Job: join the two ends of an open toothed belt and tie them to a sliding door's carrier. Volume: 12,000 a year, four to a robot.

The belt has a 2 mm pitch (2GT), is 6 wide, and its back is 0.63 thick above the teeth. Measured outward from the post's face, it runs from 2.2 to 8.2. A flat 1.2 mm steel plate presses the belt's back and is held by two M2.5 screws, 13 apart, 10.6 out. The carrier is a sheet whose inner face lies 13 out; it is held by two M3 screws, 22 apart, 4 mm behind the belt's tooth line, and slides up and down on the clamp to level the door.

The other run of the belt passes 12 mm behind this one. If the door is forced, one end of the belt may pull with 100 N, its tension at rest included. The joint must not creep.

The teeth should carry the pull, not friction alone. The clamp is 30 long and has fourteen grooves, 0.8 deep at 2 mm pitch, seven for each belt end. At 100 N a tooth bears 14 N.

The plate must squeeze the belt by a set amount, however hard the screws are turned. So a heel beside the belt stands 0.5 mm above the tooth line. The belt's back is 0.63, and it is squeezed by 0.13 when the plate lands.

The body reaches from 1 to 13 mm out, clear of the post and flush with the carrier. It is 8 deep, which stays clear of the belt's other run.

Milling fourteen fine grooves 12,000 times is slow. The profile is pressed in steel powder along the teeth, with the heel on a shoulder of the die, and sintered. The four screw holes are drilled and tapped afterwards, and the clamp is blackened.

CAD program (CadQuery, mm):

```python
"""Belt clamp."""

import cadquery as cq

SIDES = (1, -1)  # above and below the clamp's middle
CARRIAGE = (27, 13, 45.4)
BELT_PITCH = 2
BELT_WIDTH = 6
BELT_RISE = 2.2  # the belt's edge over the post's face
CLAMP = (12, 8, 30)
CLAMP_HEEL = 0.5
CLAMP_SCREW_RISE, CLAMP_SCREWS, CLAMP_BOLTS = 10.6, 13, 22

CLAMP_X = CARRIAGE[1] - CLAMP[0]  # the clamp's inner end over the post's face
CLAMP_END_THREADS = [(CLAMP[1] / 2, v * CLAMP_BOLTS / 2) for v in SIDES]
CLAMP_FACE_THREADS = [(CLAMP_SCREW_RISE, v * CLAMP_SCREWS / 2) for v in SIDES]
HEEL_X = BELT_RISE + BELT_WIDTH + 0.2


def clamp_section():
    """(y, z): its face has grooves for the belt's teeth."""
    half, face = CLAMP[2] / 2, []
    grooves = CLAMP[2] // BELT_PITCH - 1
    for k in range(grooves):
        z = (k - (grooves - 1) / 2) * BELT_PITCH
        face += [(0, z - 0.65), (0.8, z - 0.45), (0.8, z + 0.45), (0, z + 0.65)]
    return [(0, -half), *face, (0, half), (CLAMP[1], half), (CLAMP[1], -half)]


def make_belt_clamp():
    # beside the belt, a heel lower than the belt's back carries the plate
    heel = cq.Workplane("XY", origin=(HEEL_X, -CLAMP_HEEL, 0)).box(
        CARRIAGE[1] - HEEL_X, CLAMP[1] + CLAMP_HEEL, CLAMP[2], centered=(False, False, True)
    )
    return (
        cq.Workplane("YZ", origin=(CLAMP_X, 0, 0))
        .polyline(clamp_section())
        .close()
        .extrude(HEEL_X - CLAMP_X)
        .union(heel)
        .edges("|X and >Y")
        .fillet(1)
        .copyWorkplane(cq.Workplane("YZ", origin=(CARRIAGE[1], 0, 0)))
        .pushPoints(CLAMP_END_THREADS)
        .hole(3)
        .copyWorkplane(cq.Workplane("XZ", origin=(0, -CLAMP_HEEL, 0)))
        .pushPoints(CLAMP_FACE_THREADS)
        .hole(2.5)
    )


result = make_belt_clamp()
```
